This conductor joins the battery fuse of a 48 V inverter to a live heat sink. It carries 74 A continuously, and the fuse is rated 125 A.

Datum: y = 0 is the upright seat on the fuse holder, with y running toward the sink; z = 0 is the sink's top. Stud, rails and bolt share one middle plane.

- Fuse stud: M5, along y, at z 12. The fuse blade is clamped on the conductor's far side. The holder's rails are 26 mm apart.
- Sink: its top starts at y 23. A vertical M6 bolt with a 14 mm washer enters it at y 31. Sink and holder can be 1 mm out of place along y, either way.
- Keep clear of a post, 8 across, at y 46, and of the unfused conductor above z 33.

It works indoors, in air that the fan draws in at up to 40 °C; 3,000 a year.

Stud and bolt stand at right angles, so the conductor is a plain L: one bend in a 25 x 2 mm copper bar, cut, bent and tinned for its two contact faces.

- *Section.* 74 / (25 × 2) = 1.5 A/mm², and 2.5 at the fuse's rating. Beside the bolt slot it is 74 / (18.4 × 2) = 2.0. The bar also fits between the rails with 0.5 mm a side.
- *Upright leg.* A round 5.5 mm hole sets its place on the stud. The leg ends at z 21, which leaves 12 mm to the unfused conductor.
- *Foot.* It runs to y 40, so 17 mm of it lies on the sink. The end is 9 mm past the bolt, enough to carry the whole washer, and stops 2 mm short of the post.
- *Slot.* The bolt hole is 6.6 x 8.6 mm, long along y. It takes up the 1 mm either way, so that tightening does not strain the fuse.

CAD program (OpenSCAD, mm):

```openscad
// Fuse angle, drawn at its y and z in the inverter: the brief's y = 0 is y = 47 here,
// and its z = 0, the sink's top, is z = 102.5. The shared middle plane is x = 0.

$fn = 96;

FLOOR_Z = 19;
BASE_T = 1.5;
CLEAR = [[3, 3.4], [4, 4.5], [5, 5.5], [6, 6.6], [8, 8.5], [10, 11]];  // clearance hole by thread
STANDOFF_L = 10;
POWER_T = 2;
DECK_Z = FLOOR_Z - BASE_T + STANDOFF_L;  // underside of the board that carries the sink
SINK_Z = DECK_Z + POWER_T;
FIN_T = 1.5;
FIN_PITCH = 5.5;
FINS = 13;
SINK_H = FINS * FIN_PITCH + FIN_T;
SINK_TOP = SINK_Z + SINK_H;
BAR_W = 25;
BAR_T = 2;
BAR_END = 9;
BAR_PLAY = 2;  // the slot takes up the scatter between holder and sink
LINK_DROP_Y = 48;
PLUS_BOLT_Y = 78;
FUSE_Z = 129.5;
FUSE_HOLES = 30;
FUSE_STUD_D = 5;

LOWER_FUSE_Z = FUSE_Z - FUSE_HOLES / 2;

function arc(centre, r, from, to, steps = $fn / 4) =
    [for (i = [0 : steps])
        let (a = from + (to - from) * i / steps)
            centre + r * [cos(a), sin(a)]];

// The section of sheet bent once, from the top of its upright leg at the left
// to the end of its level leg; corner is where the middle planes meet.
// The inside radius is the sheet's thickness.
module folded(corner, top, end, thickness) {
    t = thickness / 2;
    bend = corner + 3 * t * [1, 1];
    polygon(concat(
        [[corner.x - t, top]],
        arc(bend, 2 * thickness, 180, 270),
        [[end, corner.y - t], [end, corner.y + t]],
        arc(bend, thickness, 270, 180),
        [[corner.x + t, top]]
    ));
}

// A hole through the sheet, drawn out along y by the play.
module hole(d, play = 0) {
    linear_extrude(3 * BAR_T, center = true)
        hull()
            for (side = [-1, 1])
                translate([0, side * play / 2])
                    circle(d = d);
}

difference() {
    rotate([90, 0, 90])
        linear_extrude(BAR_W, center = true)
            folded([LINK_DROP_Y, SINK_TOP + BAR_T / 2],
                   LOWER_FUSE_Z + BAR_END, PLUS_BOLT_Y + BAR_END, BAR_T);

    // lower fuse hole
    translate([0, LINK_DROP_Y, LOWER_FUSE_Z])
        rotate([90, 0, 0])
            hole(lookup(FUSE_STUD_D, CLEAR));

    // plus slot
    translate([0, PLUS_BOLT_Y, SINK_TOP])
        hole(lookup(6, CLEAR), BAR_PLAY);
}
```
